Behind a cabinet door, a breaker's cam, crank and latches move without warning, and this guard keeps hands out. From the cam shaft's axis at the housing's front wall (x to the door, y to the rear, z up, in mm), moving parts and wires reach x 195 and the door frame begins at x 258; a plate edge at x 220, y 125 to 155, z -190 to 270 offers M6 threads at y 140, z -100 and 160, and the housing's underside at z -190 another at x 155, y 60. Two 6 mm push rods must pass, one along x at y 100, z -215, one upright at x 152, y -25; the cabinet's side wall is at y -143, and a lifting boss on it, 70 mm across at x 216, z 200, reaches y -123. Below, a sheet guard round the closing spring has its outer face at x 128, from y -135 to 27, and its top edge at z -198. 300 a year, indoors but damp.

One folded sheet can close the door side, top edge and underside together, so I make it from a single blank of 3 mm galvanised DX51D with three bends. No paint is needed inside the cabinet.

The main face stands against the plate edge at x 220, 25 mm clear of the wires, and covers y -120 to 155. At the top it turns in by 40 mm; at the foot it runs back under the housing to x 130 and then drops 42 mm, so that it laps the spring's guard by 34 mm, 2 mm outside it. These folds also stiffen the tall face.

The front edge clears the lifting boss by 3 mm, because the guard is lowered past it into the cabinet, on the mechanism. That leaves a slot of 23 mm to the side wall. Fingers can pass through it, and the closing latch moves within 100 mm of the edge, so the guard can't keep hands out alone. I ask the cabinet's designer for a 40 x 3 mm steel strip, welded on edge to the side wall 3 mm outside the guard's face and foot. It stands along the face from z -199 to 273, broken only at the boss, and runs back under the foot to x 136, where it stays 3 mm clear of the dropped lip. It laps the guard by 17 mm, and its inner end leaves 8 mm to the spring's guard, too little for a finger. Until the cabinet has this strip, the slot is open and the breaker mustn't be put to work.

The 7 mm holes for the push rods are in the foot and in the dropped lip, so both rods work with the guard in place. Three 6.6 mm holes take the screws, two in the face and one in the foot.

The part in OpenSCAD (millimetres):

```openscad
// Crank guard. It shuts the cam, crank and latches off from the door. The closing rod runs through its foot.

$fn = 96;
eps = 0.01;

CLEARANCE = 6.6;  // M6
MECH_X1 = 180;
MECH_Z0 = -190;
MECH_Z1 = 270;
MECH_WALL = 30;
PLATE_Y = 125;
CLOSING_ROLLER_D = 24;
OVER_CENTRE = 0.5;  // the roller stands past centre, so that its load keeps it in
TRIP_COIL_Y = [50, 100];
DISC_R = 70;
CLOSING_ROLLER_AT = [sqrt(DISC_R * (DISC_R + CLOSING_ROLLER_D)), CLOSING_ROLLER_D / 2];
PROP_X = CLOSING_ROLLER_AT[0] + OVER_CENTRE;
PROP_ARM = 70;
COIL_W = 50;
MOTOR_PLATE_X1 = 220;
CRANK_GUARD_FRONT = -120;  // passes the lifting boss; the slot that is left must be shut by a strip on the cabinet's side wall
CRANK_GUARD_T = 3;
CRANK_GUARD_SCREW_Z = [-100, 160];
CRANK_GUARD_FOOT_SCREW = [155, 60];
CRANK_GUARD_LIP = [130, 42];
PUSH_ROD_D = 6;

right = MOTOR_PLATE_X1;
rear = PLATE_Y + MECH_WALL;
lip = CRANK_GUARD_LIP[0];
drop = CRANK_GUARD_LIP[1];
bend = CRANK_GUARD_T;  // inside radius of the bends


function arc(centre, radius, start, end, steps = $fn / 4) =
    [for (i = [0 : steps])
        let (angle = start + (end - start) * i / steps)
        centre + radius * [cos(angle), sin(angle)]];

// One face of the sheet in (x, z), from the top edge to the lip, at a depth into the metal.
function face(depth) = [
    [MECH_X1, MECH_Z1 + depth],
    each arc([right - bend, MECH_Z1 - bend], bend + depth, 90, 0),
    each arc([right - bend, MECH_Z0 + bend], bend + depth, 0, -90),
    each arc([lip + CRANK_GUARD_T + bend, MECH_Z0 - CRANK_GUARD_T - bend],
             bend + CRANK_GUARD_T - depth, 90, 180),
    [lip + depth, MECH_Z0 - drop]
];

function reversed(points) = [for (i = [len(points) - 1 : -1 : 0]) points[i]];

module sheet_section() {
    polygon(concat(face(0), reversed(face(CRANK_GUARD_T))));
}

// A hole through the sheet, from its low side along z, or along x.
module drill(diameter, place, along_x = false) {
    translate(place)
        rotate([0, along_x ? 90 : 0, 0])
            translate([0, 0, -eps])
                cylinder(d = diameter, h = CRANK_GUARD_T + 2 * eps);
}

// Two into the Bearing plate's edge, and one up into the housing's floor.
module crank_guard_screws() {
    for (z = CRANK_GUARD_SCREW_Z)
        drill(CLEARANCE, [right, PLATE_Y + MECH_WALL / 2, z], along_x = true);
    drill(CLEARANCE, [CRANK_GUARD_FOOT_SCREW[0], CRANK_GUARD_FOOT_SCREW[1], MECH_Z0 - CRANK_GUARD_T]);
}

// The push rods of the rear trip coil and of the closing coil.
module push_rods() {
    drill(PUSH_ROD_D + 1, [lip, TRIP_COIL_Y[1], MECH_Z0 - COIL_W / 2], along_x = true);
    drill(PUSH_ROD_D + 1, [PROP_X + PROP_ARM, -COIL_W / 2, MECH_Z0 - CRANK_GUARD_T]);
}

module guard() {
    difference() {
        translate([0, rear, 0])
            rotate([90, 0, 0])
                linear_extrude(height = rear - CRANK_GUARD_FRONT)
                    sheet_section();
        crank_guard_screws();
        push_rods();
    }
}

guard();
```
